A horizontal rod carries a clamping ring in front of a laboratory stand and slides to set the reach.

- Datum: the ring's rear face, where the rod seats.
- Ring: aluminium, with an M8 × 1 thread 13 mm deep in a hole 14.5 mm deep, closed at the bottom. The load acts 59 mm ahead of the seat and 6 mm to one side.
- Guide: a 12.2 mm bore, 28 mm long, with 0.5 mm lead-ins. The rod must slide at least 100 mm with the bore filled.
- A bare M6 screw tip locks the rod from the side with about 830 N.
- Load: 18 N downward, up to 220 mm ahead of the guide. The joint at the ring must stay shut and must not unscrew when the ring is knocked.
- Tool available: 5 mm hex key.
- Length behind the seat: 250 mm at most.
- Cleaned with water and 70% ethanol. Make 1,500 a year.

Ground 12 mm bar in stainless steel 304 fits the guide as bought, so only the ends are turned. At 18 N and 220 mm the rod bends about 0.32 mm at the load; aluminium would bend nearly three times as far and would mark more deeply under the screw.

The plain length is 189.5 mm, which gives about 161 mm of slide with the guide's bore filled.

The threaded end is 10.5 mm long and stops 2.5 mm short of the ring's last thread, so the shoulder seats first. A 1.5 mm neck clears the threading tool. At 6 N·m the thread pulls with 6/(0.2 × 0.008) = 3,750 N, and the seat stays shut up to about 8 N·m. The load puts only 1.1 N·m on it. A knock rolls the rod under its lock screw at 1.5 N·m, before it unscrews.

The front end is buried, so the key's socket is in the rear end, 6 mm deep.

CAD program (build123d, mm):

```python
"""Arm, drawn upright: its shoulder seats on the ring at Z = 0, and +Z runs to the rear."""

from build123d import *

rod_d, rod_chamfer = 12, 1
arm_l = 200
arm_end = dict(d=8, pitch=1, length=10.5, neck_d=6.5, neck_l=1.5, tip=0.7)  # fine pitch, for more turns in a short thread
key_af, key_depth, key_pilot, key_drill, key_mouth = 5.1, 6, 5.2, 7.5, 6.2
UP = (Align.CENTER, Align.CENTER, Align.MIN)
DOWN = (Align.CENTER, Align.CENTER, Align.MAX)
total = arm_l
end = arm_end
keyed = 1

with BuildPart() as rod:
    Cylinder(rod_d / 2, total - end["length"], align=UP)
    Cylinder(end["neck_d"] / 2, end["neck_l"], align=DOWN)
    with Locations((0, 0, -end["neck_l"])):
        Cylinder(end["d"] / 2, end["length"] - end["neck_l"], align=DOWN)
    chamfer(rod.edges().sort_by(Axis.Z)[0], end["tip"])
    chamfer(rod.edges().sort_by(Axis.Z)[-1], rod_chamfer)
    mouth = Plane((0, 0, total * (keyed > 0) - end["length"]), (1, 0, 0), (0, 0, keyed))
    with Locations(mouth):
        CounterSinkHole(key_pilot / 2, key_mouth / 2, key_drill, 90)
    with BuildSketch(mouth):
        RegularPolygon(key_af / 2, 6, major_radius=False)
    extrude(amount=-key_depth, mode=Mode.SUBTRACT)

result = rod.part
```
